- Sets a sensor bracket's position by finger: 3 mm each way, and fine enough for 0.05 mm.
- Datum: the face of the bracket's foot on which the head bears.
- Foot: 4.8 mm thick, with a 4.3 mm hole.
- Behind it stands a compression spring, 4.4 mm inside, between the foot and the body. It pushes the foot against the head with 5 to 17 N.
- Body: its face is 17.5 mm behind the datum at mid travel, with an M4 × 0.5 thread 13 mm deep.
- The bracket's arm runs alongside, 7 mm from the screw's axis.
- Turned only when the lifter is set up, then left for years in dry air.
- One per lifter, 400 a year.

For 0.05 mm by finger the pitch matters most. M4 × 0.5 moves the bracket 0.5 mm a turn, so a tenth of a turn is enough.

The shank is 25 mm long. At mid travel 7.5 mm of it sit in the body; over the 3 mm each way this becomes 4.5 to 10.5 mm, always held and never at the bottom of the thread. It also guides the spring.

The head is 13 mm across, which leaves 0.5 mm to the arm, and 4.5 mm high with a diamond knurl. A 7 mm neck, 0.8 mm high, bears on the foot and keeps the knurl off it. Under the neck the thread ends in a 3.3 mm relief, so the neck can seat squarely.

It is turned from 303 stainless. The slender shank is cut in three lengths, each from the full bar, so that it does not bend away from the tool.

The model, in CadQuery:

```python
"""Thumbscrew."""

import cadquery as cq

LEAD_IN = 0.4
THUMB_D = 13
THUMB_HIGH = 4.5
THUMB_NECK_D = 7
THUMB_NECK = 0.8
THUMB_THREAD = 4
THUMB_LONG = 25
KNURL_TEETH, KNURL_DEEP, KNURL_ANGLE = 32, 0.25, 30


def half_section(points):
    """The section of a round piece, from (diameter, z) points."""
    return cq.Workplane("XZ").polyline([(d / 2, z) for d, z in points]).close()


THUMB_RELIEF_D, THUMB_RELIEF = 3.3, 1.3

top = THUMB_NECK + THUMB_HIGH
screw = half_section([(0, -THUMB_LONG), (THUMB_THREAD - 2 * LEAD_IN, -THUMB_LONG), (THUMB_THREAD, LEAD_IN - THUMB_LONG),
                      (THUMB_THREAD, -THUMB_RELIEF), (THUMB_RELIEF_D, -THUMB_RELIEF), (THUMB_RELIEF_D, 0), (THUMB_NECK_D, 0),
                      (THUMB_NECK_D, THUMB_NECK), (THUMB_D - 2 * LEAD_IN, THUMB_NECK), (THUMB_D, THUMB_NECK + LEAD_IN),
                      (THUMB_D, top - LEAD_IN), (THUMB_D - 2 * LEAD_IN, top), (0, top)]).revolve(360, (0, 0, 0), (0, 1, 0))

# Diamond knurl
side = KNURL_DEEP * 2 ** 0.5
for hand in (1, -1):
    groove = (
        cq.Workplane("XY")
        .box(side, side, 1.5 * THUMB_HIGH)
        .rotate((0, 0, 0), (0, 0, 1), 45)
        .rotate((0, 0, 0), (1, 0, 0), hand * KNURL_ANGLE)
        .val()
    )
    grooves = (
        cq.Workplane("XY", origin=(0, 0, top - THUMB_HIGH / 2))
        .polarArray(THUMB_D / 2, 90 / KNURL_TEETH * hand, 360, KNURL_TEETH)
        .eachpoint(lambda loc: groove.moved(loc), useLocalCoordinates=True)
    )
    screw = screw.cut(grooves)

result = screw
```
